Seals the flat lid of a small electronics box on a survey boat. Measure from the centre of the box's rim.
- Rim: ±70 × ±40, with 8 mm corner radii.
- A lip 1.6 high surrounds the mouth at ±63.5 × ±33.5. At each corner it steps in to ±53 × ±23, to pass a screw post.
- Screw collars 9 mm in diameter stand at ±62 × ±32. The lid lands on them, 2 mm above the rim.
- The box is printed and painted, so the rim may be uneven by a few tenths.
- IP67, salt spray, sun-warmed.
- The lid is a thin sheet on four screws and must not be bowed by the seal.
- It is opened for service, and the seal should be reusable. 60 a year.

An uneven rim and a thin lid on only four screws call for something soft. Solid rubber would need too much force between the screws, so I use closed-cell silicone sponge, which recovers after opening and stands heat and salt.

The collars fix the gap at 2 mm. Sheet 3 mm thick is then squeezed by a third: 1 mm of travel, which swallows tenths of unevenness in the rim. The lid can't crush it further, however hard the screws are tightened.

It is laser-cut from flat sheet in one piece, so there are no joints to leak. Outside it follows the rim. Inside it follows the lip with 0.2 mm clearance, so the lip locates it and stops it creeping inward. That leaves 6.3 mm of width along the sides. The collar holes are 9.4 mm.

CAD program (CadQuery, mm):

```python
"""Lid gasket. The centre of the box's rim is at x = 0, y = 112, and the gasket lies on the rim at z = 0."""

import cadquery as cq

BOX_X = 66
BOX_FRONT = 76
BOX_BACK = 148
BOX_WALL = 2.5
BOX_RIM = 4
BOX_POST = 13
LID_SCREWS = [(s * (BOX_X - BOX_RIM), y) for s in (-1, 1) for y in (BOX_FRONT + BOX_RIM, BOX_BACK - BOX_RIM)]
GASKET_T = 3
COLLAR_D = 9


def panel(x, front, back, r, height):
    return (
        cq.Workplane("XY", origin=(0, (front + back) / 2, 0))
        .rect(2 * x, back - front)
        .extrude(height)
        .edges("|Z")
        .fillet(r)
    )


def box_mouth(height, inset=0):
    """The opening between the four posts of the lid's screws."""
    x, front, back = BOX_X - BOX_WALL - inset, BOX_FRONT + BOX_WALL + inset, BOX_BACK - BOX_WALL - inset
    post, r = BOX_POST - BOX_WALL, 5 + inset
    post_corners = cq.selectors.BoxSelector(
        (post - x - 0.1, front + post - 0.1, -1), (x - post + 0.1, back - post + 0.1, height + 1)
    )
    return (
        panel(x - post, front, back, 2 - inset, height)
        .union(panel(x, front + post, back - post, 2 - inset, height))
        .edges("|Z")
        .edges(post_corners)
        .fillet(r)
    )


gasket = (
    panel(BOX_X + BOX_RIM, BOX_FRONT - BOX_RIM, BOX_BACK + BOX_RIM, 4 + BOX_RIM, GASKET_T)
    .cut(box_mouth(GASKET_T, -0.2))
    .faces(">Z")
    .workplane(origin=(0, 0, 0))
    .pushPoints(LID_SCREWS)
    .hole(COLLAR_D + 2 * 0.2)
)

result = gasket
```
